A travelling lute's neck parts by hand. Design its lowest section, which joins the body; 100 a year. Datum: z from the body's centre, y back from the playing face, x right.

**Body:** a barrel cresting at z = 120.5, y = 53, with radii of 345 mm across and 110 mm front to back. Its front skin lies at y = 3 and wraps back to y = 18; touch neither.

**Spike, glued in for good:** 20 mm wide, 4.5 mm corners, front at y = 24. It is 22 mm deep at z = 121, and its back slopes 1 in 4 to its end at z = 163.

**Next section:** 32.5 mm wide, 33 mm deep, round-backed. It fills x > 0 from z = 198 to 253. Its inner face has a groove centred on y = 15, 4.3 mm deep, 11.95 mm wide at z = 198, narrowing 1 in 25 and closing at z = 252. At z = 253 it has a 7 mm hole, 11 mm deep, at x = −8, y = 15. Its own tip carries a 6.4 mm tenon, 10 mm long, at x = 8.3.

The strings press the joints shut with 200 N, 20 mm in front of the neck's middle. Faces must meet level.

The spike sets the heel. Its socket reaches 46 mm behind the playing face, and the neck is only 33 mm deep. So the section swells to about 46 mm wide and 63 mm deep at the body. The heel's underside is cut to the body's curves, and its front slopes back from z = 131 to pass behind the skin's edge.

I rout it from rosewood, grain lengthwise. Above z = 198 only the left half remains, as a lap. The strings bend it with 200 × 0.02 = 4 N m; on about 2,000 mm³ that is 2 MPa.

A rib on the lap, 4 mm high and 46 mm long, tapers with the groove but is 0.048 mm wider. It bites 1.2 mm from home and levels the faces. The router's scatter of about 0.1 mm exceeds that grip, so the rib's back and the lap round it are left 0.3 mm full and milled to the mate.

The tip has a 6.4 mm tenon, tapered 1 in 50 and set 0.3 mm outside the hole's centre, so it draws the lap shut. The shoulder has a 7 mm hole, 11 mm deep, for the mate's tenon.

The part in CadQuery (millimetres):

```python
"""Lower neck."""

from math import atan2, cos, sin, sqrt
import cadquery as cq

GLUE = 0.05
HALF_LONG = 120.5
PLAN_R = 345
BARREL_R = 110
DEEP = 100
WRAP = 15
FACE_Y = -3
FACE_END = 131
HEAD_Z = 704  # the head's glue line
NECK_HALF, NECK_WIDENS, FACE_IN = 15.5, 0.75, 0.5
NECK_DEEP = 33
LOWER_LAP, LAP_L = 198, 55
LAP_Y, RIB_W, RIB_TAPER, RIB_H, RIB_R, RIB_Z = 15, 12, 1 / 25, 4, 3.2, (7, 53)  # a wedge
SOCKET_X, SOCKET_D, SOCKET_DEEP = 8, 7, 11  # the reamed mortise in a lap's shoulder
TONGUE_D, TONGUE_L, TONGUE_TAPER, TONGUE_DRAW, TONGUE_LEAD = 6.4, 10, 1 / 50, 3, 1  # the tenon on a lap's tip
TONGUE_X = SOCKET_X + (SOCKET_D - TONGUE_D) / 2  # it bears only outward, which draws the lap shut, and is free in y
HEEL_Z, HEEL_STEP = 102, 12
HEEL = [(3, 6, 36), (3, 6.5, 33), (2.8, 6.8, 28), (1.7, 4.4, 23), (0.5, 1.3, 17.5), (0.1, 0.3, 11.5),
        (0, 0, 6), (0, 0, 1.5)]  # swell of face, side and back
SPIKE_Y = 32
SPIKE_W = 20
SPIKE_H = 22
SPIKE_R = 4.5
SPIKE_ROOT, SPIKE_TOP = 121, 163  # where it is deepest, and its end in the heel
SCARF = 1 / 4


def sag(radius, half):
    return radius - sqrt(radius**2 - half**2)


def spike_section(z, slope, side=0.0, face=0.0):
    """The spike's square at z, or with play a hole for it. Its front is straight, and its back slopes from the root."""
    height = SPIKE_H + 2 * face + slope * (z - SPIKE_ROOT)
    y = SPIKE_Y - FACE_Y - SPIKE_H / 2 - face + height / 2
    section = cq.Sketch().rect(SPIKE_W + 2 * side, height).vertices().fillet(SPIKE_R)
    return section.moved(cq.Location(cq.Vector(0, y, z)))


def neck_section(z, face=0, side=0, back=0):
    """A section of the neck: face toward -y, sides bowed out, and a round back."""
    round_r = NECK_HALF + NECK_WIDENS * (HEAD_Z - z) / (HEAD_Z - LOWER_LAP)
    face = round_r - FACE_IN + face
    half = round_r + side
    y = NECK_DEEP + back - round_r  # where the sides are widest and the back begins
    bow = half - face
    bow_r = (bow**2 + y**2) / (2 * bow)
    angle = atan2(bow, y)
    mid_x, mid_y = half - bow_r + bow_r * cos(angle), y - bow_r * sin(angle)
    return (
        cq.Workplane("XY", origin=(0, 0, z))
        .moveTo(-face, 0)
        .lineTo(face, 0)
        .threePointArc((mid_x, mid_y), (half, y))
        .ellipseArc(half, round_r, 0, 180)
        .threePointArc((-mid_x, mid_y), (-face, 0))
        .close()
        .val()
    )


def tongue_r(z):
    return (TONGUE_D + TONGUE_TAPER * (TONGUE_DRAW - z)) / 2


HEEL_FRONT, HEEL_SEAT = WRAP + 1, HALF_LONG + GLUE  # the heel seats behind the skin's edge

heel_bar = cq.Workplane(
    obj=cq.Solid.makeLoft(
        [neck_section(HEEL_Z + k * HEEL_STEP, *swell) for k, swell in enumerate(HEEL + 7 * [()])]
    )
)

# the barrelled outside of the body, on which the heel sits
rim = PLAN_R - sag(BARREL_R, DEEP / 2)
body = (
    cq.Workplane(cq.Plane(origin=(0, -FACE_Y, HEEL_SEAT - PLAN_R), xDir=(0, 1, 0), normal=(-1, 0, 0)))
    .moveTo(0, rim)
    .threePointArc((DEEP / 2, PLAN_R), (DEEP, rim))
    .lineTo(DEEP, 0)
    .lineTo(0, 0)
    .close()
    .revolve(360, (0, 0), (1, 0))
)

# the slope from the playing face down to the body
run = HEEL_FRONT - FACE_Y
rise = HALF_LONG - sag(BARREL_R, DEEP / 2 - HEEL_FRONT) - FACE_END
slope = (
    cq.Workplane("YZ")
    .polyline([(-run / 4, FACE_END - rise / 4), (2 * run, FACE_END + 2 * rise), (-run / 4, HEEL_Z - 1)])
    .close()
    .extrude(NECK_DEEP, both=True)
)

spike_hole = (
    cq.Workplane("XY")
    .placeSketch(*[spike_section(z, -SCARF, GLUE, GLUE) for z in (HEEL_Z, SPIKE_TOP)])
    .loft()
)

# the half lap, from its shoulder toward +z
lap_waste = (
    cq.Workplane("XY", origin=(0, 0, LOWER_LAP))
    .box(NECK_DEEP, 3 * NECK_DEEP, LAP_L, centered=(False, True, False))
    .union(
        cq.Workplane("XY", origin=(0, 0, LOWER_LAP + LAP_L))
        .box(2 * NECK_DEEP, 3 * NECK_DEEP, LAP_L, centered=(True, True, False))
    )
)

# a drilled hole with its point
socket = (
    cq.Workplane("XZ", origin=(SOCKET_X, LAP_Y, LOWER_LAP))
    .polyline([(0, 0), (0, -SOCKET_DEEP - 0.3 * SOCKET_D), (SOCKET_D / 2, -SOCKET_DEEP), (SOCKET_D / 2, 0)])
    .close()
    .revolve(360, (0, 0), (0, 1))
)

tip_r = tongue_r(TONGUE_L - TONGUE_LEAD)
tongue = (
    cq.Workplane("XZ", origin=(-TONGUE_X, LAP_Y, LOWER_LAP + LAP_L))
    .polyline([
        (0, 0),
        (tongue_r(0), 0),
        (tip_r, TONGUE_L - TONGUE_LEAD),
        (tip_r - TONGUE_LEAD, TONGUE_L),
        (0, TONGUE_L),
    ])
    .close()
    .revolve(360, (0, 0), (0, 1))
)

# the wedge on the lap's face
side = [((RIB_W - RIB_TAPER * z) / 2, z) for z in RIB_Z]
corners = side + [(-y, z) for y, z in side[::-1]]
rib = (
    cq.Workplane("YZ", origin=(0, LAP_Y, LOWER_LAP))
    .placeSketch(cq.Sketch().polygon(corners + corners[:1]).vertices().fillet(RIB_R))
    .extrude(RIB_H)
)

result = (
    heel_bar
    .cut(body)
    .cut(slope)
    .cut(spike_hole)
    .cut(lap_waste.cut(tongue).cut(rib))
    .cut(socket)
)
```
